Design the rear half of a U-shaped case for a 600 V current transformer, 20,000 a year, from a tool with one straight pull. Heights run from the underside and depths from the joint plane with the front half, where the surface path inward must reach 7 mm. The window is 76.2 mm wide and starts at height 37. A steel U, 127 mm wide and 12 mm deep, its lower corners rounded to 18 mm, stands at height 17.5 and passes on a 200 N push; its coils, on centres 111 mm apart, need 12.6 mm of depth. Their 20 x 16 mm collars leave through the leg tops at 171.5. A removable bar, 24.8 mm deep over the legs, fills heights 174 to 200 there; its middle, 74.6 mm wide and 30 mm deep, reaches down between the legs to height 164; its 14 mm long catch ribs, at 50 mm either side of centre, crest at height 198 and depth 13.5. A circuit board with 2.2 mm holes at ±23.4 mm, height 10, sits 6 mm in front of the joint plane. Two 2.35 mm leads enter from behind, each pulled with 89 N.

One straight pull and 20,000 a year suit injection moulding, in flame-retardant PC-ABS that can also flex as a catch. The face is 2.4 mm thick and leaves the 12.6 mm the coils need.

- **Catch:** the face runs on above the legs as two ears, 28.5 mm long. Grooves 1 mm deep take the bar's ribs, and a bevel at each tip leads them in.
- **Core seat:** eight 1.4 mm ribs carry the steel's underside and six more guide its rounded corners with 0.1 to 0.25 mm of sideways play. Thin ribs avoid a thick block of plastic.
- **Joint:** a rebate 5.6 mm deep takes the front half's lip and folds the surface path to 7 mm. A taper pin and a socket align the halves.
- **Leads:** two holes with rounded mouths lie along the pull. Hollow 9.4 mm posts let each lead be wound and tied. An 89 N pull 4.7 mm up makes about 7 MPa at the post's root.
- **Board:** it rests on the same posts, located by pegs.

The part in build123d (millimetres):

```python
"""Rear shell, drawn lying down: y is the height, the joint plane is z = 0 and the face looks to -z."""

from math import radians, tan
from build123d import *

WIDTH, HEIGHT, THICK, CORNER_R = 146, 200, 30, 10
WINDOW_W, WINDOW_H, WINDOW_R, SILL = 76.2, 127, 5, 37
WALL, INSET, WALL_R, EAR_R, EDGE_R = 2.4, 0.3, 17, 1.5, 0.4
LEG_TOP = 171.5
SHOULDER_GAP = 0.8
VEE_Z, VEE_W, VEE_DEEP = 152, 4.5, 0.3
DRAFT, FINE_DRAFT, RIB, ROOT_R = 1, 0.5, 1.4, 0.6
PLAY = 0.2
FIT = 0.3
STEP, LIP_H, LIP_BEVEL, BOND = 1.15, 5.5, 0.4, 0.1
DOWEL_D, DOWEL_IN, BOSS_D = 2.4, 3, 5
BODY_DOWEL = (55, 8)
DETENT_X, DETENT_Z, DETENT_L, CREST, CATCH = 50, 199, 14, 0.2, 0.9
LEAD_IN, ENTRY = 25, 2  # slope and length of lead-ins
FLOOR = WALL - THICK / 2
BAR_END = FLOOR + PLAY
LINTEL = SILL + WINDOW_H
MIDDLE_W = WINDOW_W - 2 * SHOULDER_GAP
RIB_TOP, SLOPE = -PLAY, tan(radians(LEAD_IN))
LEG_X, CORE_W, CORE_T, CORE_R, YOKE_Z, TIP_Z = 55.5, 16, 12, 2, 17.5, 178.4
OVERPUSH = 1
SEAT_X, BUFFER_Z, CRADLE_PITCH, CRADLE_LAP = 30.5, 23.5, 4.5, 4
TUBE_W = 20
TUBE_T = 16
BOARD_Y = 6
BOARD_Z = 10
POST_X = 20
POST_D = 9.4
POST_WALL = 1.3
PEG_X = 23.4
LEAD_Z = 15.8
LEAD_HOLE_X = 6
LEAD_HOLE_D = 2.7
LEAD_HOLE_R = 1
SIDES = (1, -1)


def pair(x, y):
    return [(side * x, y) for side in SIDES]


def tray(outline, base, floor, lip=True, twin=False):
    """The walls of a half shell. The lip is glued into the other half's rebate; twins have the lip on the right only."""
    with BuildPart() as walls:
        with BuildSketch(Plane.XY.offset(base)):
            add(outline)
        extrude(amount=-base, taper=DRAFT)
        if lip:
            with BuildSketch():
                offset(outline, -STEP - BOND)
                if twin:
                    split(bisect_by=Plane.YZ.offset(PLAY))
            extrude(amount=LIP_H, taper=DRAFT)
            chamfer(walls.edges().group_by(Axis.Z)[-1], LIP_BEVEL)
        with BuildSketch(Plane.XY.offset(floor)):
            offset(outline, -WALL)
        room = extrude(amount=THICK, taper=-FINE_DRAFT, mode=Mode.PRIVATE).solid()
        add(room.fillet(ROOT_R, room.edges().group_by(Axis.Z)[0]), mode=Mode.SUBTRACT)
    return walls.part


def rebate(outline, twin=False):
    """Room for the other half's lip, in the wall and in the ribs that meet it; twins have it on the left only."""
    depth = LIP_H + BOND
    with BuildPart() as groove:
        with BuildSketch():
            offset(outline, -STEP)
            if twin:
                split(bisect_by=Plane.YZ, keep=Keep.BOTTOM)
        extrude(amount=-depth, taper=DRAFT)
        with BuildSketch(Plane.XY.offset(-depth)):
            offset(outline, -WALL - FIT)
        extrude(amount=depth, taper=DRAFT, mode=Mode.SUBTRACT)
    return groove.part


def dowel_and_boss(x, y):
    """A taper pin, and the socket in which the other half's pin seats without play."""
    pin, boss = pair(x, y)
    with BuildPart() as part:
        with BuildSketch(Plane.XY.offset(FLOOR)), Locations(pin):
            Circle(DOWEL_D / 2)
        extrude(amount=DOWEL_IN - FLOOR, taper=FINE_DRAFT)
        extrude(part.faces().sort_by(Axis.Z)[-1], amount=LIP_BEVEL, taper=45)
        with BuildSketch(Plane.XY.offset(FLOOR)), Locations(boss):
            Circle(BOSS_D / 2)
        extrude(amount=-FLOOR, taper=FINE_DRAFT)
        with BuildSketch(), Locations(boss):
            Circle(DOWEL_D / 2 + FLOOR * tan(radians(FINE_DRAFT)))
        extrude(amount=FLOOR, taper=FINE_DRAFT, mode=Mode.SUBTRACT)
    return part.part


def ribs(xs, width, y0, y1, top, floor=FLOOR):
    """Drafted ribs that run from y0 to y1 and rise from the floor to top."""
    with BuildPart() as part:
        with BuildSketch(Plane.XY.offset(floor)), Locations([(x, (y0 + y1) / 2) for x in xs]):
            Rectangle(width, y1 - y0)
        extrude(amount=top - floor, taper=FINE_DRAFT)
    return part.part


def side_ribs(x, y, floor=FLOOR):
    """A rib from each side wall inward to x."""
    side_wall = WIDTH / 2 - WALL
    return ribs([side * (x + side_wall) / 2 for side in SIDES], side_wall - x, y - RIB, y, RIB_TOP, floor)


def collar_notches(y, side_play):
    """Half of the two openings through which the bobbins' collars pass a wall."""
    with BuildPart() as part:
        with BuildSketch(Plane.XY.offset(-TUBE_T / 2 - FIT)), Locations(pair(LEG_X, y)):
            Rectangle(TUBE_W + 2 * side_play, WALL + 1)
        extrude(amount=TUBE_T, taper=-DRAFT)
    return part.part


def detents(length, crest, catch):
    """Ribs or grooves: a long lead-in below, and above it the 45 degree flank that holds the bar down."""
    rise, top = catch + PLAY, DETENT_Z - catch
    with BuildPart() as part:
        with BuildSketch(*[Plane.YZ.offset(side * DETENT_X) for side in SIDES]):
            Polygon((top - crest - rise / SLOPE, BAR_END), (top - crest, FLOOR - catch),
                    (top, FLOOR - catch), (top + rise, BAR_END), align=None)
        extrude(amount=length / 2, both=True)
    return part.part


def fork_bevels(y, z, run):
    """Lead-ins across both forks: wedges that start at y on the face z and deepen over the run."""
    with BuildPart() as part:
        with BuildSketch(Plane.YZ.offset(MIDDLE_W / 2)):
            Polygon((y, z), (y + run, z - run * SLOPE), (y + run, z), align=None)
        extrude(amount=(WIDTH - MIDDLE_W) / 2)
        mirror(about=Plane.YZ)
    return part.part


def ear_grooves():
    """The tip's bevel runs right down to the groove, which leaves no flat for a rib to park on."""
    return detents(DETENT_L + 2 * (SHOULDER_GAP + PLAY), CREST + OVERPUSH, CATCH + 0.1) + fork_bevels(DETENT_Z, FLOOR, HEIGHT - DETENT_Z)


def u_outline(inset, top, corner_r):
    with BuildSketch() as u:
        with Locations((0, inset)):
            Rectangle(WIDTH - 2 * inset, top - inset, align=(Align.CENTER, Align.MIN))
        with Locations((0, SILL - inset)):
            RectangleRounded(WINDOW_W + 2 * inset, HEIGHT, WINDOW_R + inset, align=(Align.CENTER, Align.MIN), mode=Mode.SUBTRACT)
        fillet(u.vertices().group_by(Axis.Y)[0], corner_r)
    return u.sketch


def cradle():
    """Ribs from the walls carry the U core, take a push or a fall, and lap over its faces"""
    with BuildPart() as part:
        add(ribs([side * (SEAT_X + k * CRADLE_PITCH) for side in SIDES for k in range(4)], RIB, WALL, YOKE_Z + CRADLE_LAP, RIB_TOP))
        for k in range(3):
            add(side_ribs(LEG_X, BUFFER_Z + k * CRADLE_PITCH))
        for z, flare in ((-CORE_T / 2 - FIT, FINE_DRAFT), (RIB_TOP - ENTRY / 2, 45)):
            with BuildSketch(Plane.XY.offset(z)), Locations((0, YOKE_Z)):
                add(core_outline(FIT))
            extrude(amount=-z, taper=-flare, mode=Mode.SUBTRACT)
    return part.part


def body_shell(lip):
    outline = u_outline(INSET, LEG_TOP, WALL_R)
    with BuildPart() as shell:
        with BuildSketch(Plane.XY.offset(FLOOR)) as face:
            add(u_outline(0, HEIGHT, CORNER_R))
            tips = face.vertices().group_by(Axis.Y)[-1].sort_by(lambda v: abs(v.X))
            fillet(tips[:2], EAR_R)
            fillet(face.vertices().group_by(Axis.Y)[-1].sort_by(lambda v: abs(v.X))[2:], CORNER_R)
        extrude(amount=-WALL)
        fillet(shell.edges().group_by(Axis.Z)[0], EDGE_R)
        add(tray(outline, FLOOR, FLOOR, lip))
        add(dowel_and_boss(*BODY_DOWEL))
        add(cradle())
        if not lip:
            add(rebate(outline), mode=Mode.SUBTRACT)
        add(collar_notches(LEG_TOP - WALL / 2, FIT), mode=Mode.SUBTRACT)
        add(ear_grooves(), mode=Mode.SUBTRACT)
        with BuildSketch(Plane.YZ):  # the window's seams open into a shallow vee under the bar
            Polygon((VEE_Z, 0), (LINTEL, -VEE_W / 2), (LINTEL + EDGE_R, 0), align=None)
        extrude(amount=WINDOW_W / 2 + INSET + VEE_DEEP, both=True, mode=Mode.SUBTRACT)
    return shell.part


def core_outline(grow=0):
    """The outside of the U core, from the yoke's underside up, wider by grow at each side."""
    with BuildSketch() as outline:
        Rectangle(2 * (LEG_X + grow) + CORE_W, TIP_Z - YOKE_Z, align=(Align.CENTER, Align.MIN))
        fillet(outline.vertices().group_by(Axis.Y)[0], CORE_R + CORE_W + grow)
    return outline.sketch


with BuildPart() as shell:
    add(body_shell(lip=False))
    # Each lead is wound round a post and tied to it, so that a pull never reaches the board
    with BuildSketch(Plane.XY.offset(FLOOR)), Locations(pair(POST_X, BOARD_Z)):
        Circle(POST_D / 2)
    extrude(amount=BOARD_Y - FLOOR, taper=FINE_DRAFT)
    with BuildSketch(Plane.XY.offset(FLOOR)), Locations(pair(POST_X, BOARD_Z)):
        Circle(POST_D / 2 - POST_WALL)
    extrude(amount=BOARD_Y - FLOOR, taper=-FINE_DRAFT, mode=Mode.SUBTRACT)
    # The board sits on the posts, on pegs that end just short of the front shell
    with BuildSketch(Plane.XY.offset(FLOOR)), Locations(pair(PEG_X, BOARD_Z)):
        Circle(DOWEL_D / 2)
    extrude(amount=-2 * FLOOR - 2 * FIT, taper=FINE_DRAFT)
    with BuildSketch(Plane.XY.offset(FLOOR)), Locations(pair(LEAD_HOLE_X, LEAD_Z)):  # lead holes, rounded at both mouths
        Circle(LEAD_HOLE_D / 2)
    extrude(amount=-WALL, mode=Mode.SUBTRACT)
    fillet(shell.edges(Select.LAST).filter_by(GeomType.CIRCLE), LEAD_HOLE_R)

result = shell.part
```
